- Spreads the force of the screws that fix a strain wave reducer's thin cup to a robot's wrist.
- Datum: the inner face of the cup's boss, z = 0, with z toward the motor.
- Boss: 32 mm outside, 16 mm bore, 4.3 mm thick, with eight M5 screws of class 12.9 on a 24 mm circle. Heads are 8.5 mm across and 5 mm high.
- A ball bearing of 11 mm outside diameter sits in the middle, its face at z = 0. Its outer ring reaches in to 9.2 mm, and the part must keep it from coming out.
- A shaft of 6.5 mm turns through the centre.
- The wave generator begins at z = 17.
- Torque through the joint: 82 N m at peak.
- In grease.
- One per robot, 400 a year.

Friction under the boss carries the torque. At a 12 mm radius, 82 N m is 6.8 kN, or 0.85 kN per screw. At a friction of 0.15 each screw must clamp with 5.7 kN. One common ring under all eight heads spreads that over the boss.

It is a flat ring, laser-cut from 2 mm S235. The outside matches the boss at 32 mm, which leaves 1.25 mm of metal beyond the 5.5 mm holes. With the heads on top it stands 7 mm high, 10 mm short of the wave generator.

The bore is 10 mm. That is smaller than the bearing, so the washer also holds the bearing in. It is larger than 9.2 mm, so it touches only the outer ring, and the shaft has 1.75 mm of air all round.

The model, in OpenSCAD:

```openscad
// J5 cup washer. Here z = 0 is the face under the screw heads, on the motor's side, and the boss lies at z = 2.

$fn = 96;
eps = 0.01;

CLEAR = 5.5;  // ISO 273, medium, for out_screw

// a size 20 set
boss = 32;
out_pcd = 24;
out_count = 8;

CUP_WASHER_T = 2;

module circle_of(pcd, count, start = 0) {
    for (k = [0 : count - 1])
        rotate(start + 360 * k / count)
            translate([pcd / 2, 0])
                children();
}

module cup_washer_flat() {
    difference() {
        circle(d = boss);
        circle(d = 10);
    }
}

// On the circle of the cup's boss, from the motor's side.
module boss_holes(d, depth) {
    circle_of(out_pcd, out_count)
        translate([0, 0, -eps])
            cylinder(d = d, h = depth + 2 * eps);
}

difference() {
    linear_extrude(CUP_WASHER_T)
        cup_washer_flat();
    boss_holes(CLEAR, CUP_WASHER_T);
}
```
